- Closes a drone's outer wing just ahead of the aileron, and holds a small hinge fork.
- It runs parallel to the trailing edge, from the root rib to the tip fairing: 1,050 mm.
- The aileron's round nose, radius 7.5 mm, turns about a line 47.5 mm ahead of the trailing edge. Keep 2 mm clear of it.
- Foam cores end 60 mm ahead of the trailing edge.
- The skins' inner faces there are about 17 mm apart at the root and 16 mm at the tip.
- The fork has a tenon 8 mm long and 4 mm high. It sits 650 mm from the root end, 2.7 mm above the wing's chord plane.
- Air load on the fork: up to 16 N, up or down.
- 120 pieces a year.

Between the foam and the aileron's nose there are 5 mm, and 2 of them must stay clear. That leaves 3 mm, which is a standard thickness of birch plywood. I cut the strip by laser, so the long taper and the mortise cost nothing extra.

Both edges follow the wing's section, 0.15 mm inside the skins at the strip's rear face. The laser cuts them square, but the skins close towards the trailing edge, so at the front face the gap grows to about 0.7 mm above and 0.4 mm below. Bond the edges with thickened epoxy that fills this wedge; a thin glue would hold only along the rear. The strip is about 16.5 mm high at the root and 15.3 mm at the tip. With both skins bonded to its edges it closes the wing into a box, so the skins can't flap at the cut-out for the aileron.

The mortise is 8.3 × 4.3 mm, which leaves 0.15 mm for adhesive round the fork's tenon. It takes about a quarter of the height at one place. The 16 N from the fork is small, and the skins share it.

The bare edges are sealed when the strip is bonded in.

The part in CadQuery (millimetres):

```python
"""Rear spar."""

import math
import cadquery as cq

UPPER, LOWER = FACES = (1, -1)
FIT = 0.15  # bond line round a rib, frame or tube
RIB, PLY = 3, 6  # plywood for ribs and shelves, and for frames
WING_NOSE, NOSE_SWEEP, WING_TAIL, TAIL_SWEEP = 594, 3.6, 1040, 4
WING_FOIL, EDGE = (0.14, 0.02), 1.6  # thickness and camber; thickness of the trailing edge
WING_WALL = 1.0
STUB_OUT = 666
TIP_Y = 1720
AILERON = (705, 7.5, 47.5, -40)
AILERON_Y = 1364
HINGE_Z = 2.7
SPAR_GAP = 2
HINGE_FORK_W = 8
HINGE_FORK_TENON = 4
HORN_T = 5


def tan(angle):
    return math.tan(math.radians(angle))


def ordinate(x, nose, tail, foil, face):
    """Height of a NACA four-digit section at x; face is 1 above and -1 below."""
    (thick, camber), chord = foil, tail - nose
    u = min(max((x - nose) / chord, 0), 1)
    half = 5 * thick * (0.2969 * u ** 0.5 - 0.126 * u - 0.3516 * u ** 2 + 0.2843 * u ** 3 - 0.1036 * u ** 4)
    line = camber * (1 - ((u - 0.4) / (0.4 if u < 0.4 else 0.6)) ** 2)
    return chord * (line + face * half) + face * u * EDGE / 2


def wing_edges(y):
    return WING_NOSE + abs(y) * tan(NOSE_SWEEP), WING_TAIL - abs(y) * tan(TAIL_SWEEP)


def core_height(x, edges, foil, face, depth):
    """Height of a section at x, depth under its outside."""
    slope = ordinate(x + 0.5, *edges, foil, face) - ordinate(x - 0.5, *edges, foil, face)
    return ordinate(x, *edges, foil, face) - face * depth * math.hypot(1, slope)


def hinge_x(y):
    return wing_edges(y)[1] - AILERON[2]


AILERON_HINGE = cq.Location((hinge_x(AILERON_Y), AILERON_Y, HINGE_Z), (0, 0, 1), TAIL_SWEEP)  # seen from above
WING = (wing_edges, WING_FOIL)
BEHIND_SPAR = AILERON[2] + AILERON[1] + SPAR_GAP  # from the trailing edge to the rear spar


def horn_y(surface):
    """The middle of a right-hand surface's horn, from the middle of the surface."""
    return surface[3] + math.copysign(HORN_T / 2, surface[3])


AILERON_FORK = cq.Plane(AILERON_HINGE * cq.Location((0, horn_y(AILERON), 0)))


def rear_spar(panel, span, ahead, wall, fork):
    """A strip that closes a panel ahead of its control surface, with a mortise for the hinge's fork; x runs along it from span[0]."""
    edges, foil = panel
    stretch = math.hypot(1, edges(span[0] + 1)[1] - edges(span[0])[1])
    places = [span[0] + (span[1] - span[0]) * k / 4 for k in range(5)]
    upper, lower = (
        [((y - span[0]) * stretch, core_height(edges(y)[1] - ahead, edges(y), foil, face, wall + FIT)) for y in places]
        for face in FACES
    )
    knots = list(range(len(places)))
    start = cq.Vector(edges(span[0])[1] - ahead - RIB / 2, span[0], 0)
    return (
        cq.Workplane("XZ")
        .spline(upper, parameters=knots)
        .lineTo(*lower[-1])
        .spline(lower[::-1], parameters=knots)
        .close()
        .moveTo((fork.origin - start).dot(fork.yDir), fork.origin.z)
        .rect(HINGE_FORK_W + 2 * FIT, HINGE_FORK_TENON + 2 * FIT)
        .extrude(RIB / 2, both=True)
    )


REAR_SPAR_Y = (STUB_OUT + PLY + 0.2, TIP_Y - 0.1)

result = rear_spar(WING, REAR_SPAR_Y, BEHIND_SPAR, WING_WALL, AILERON_FORK)
```
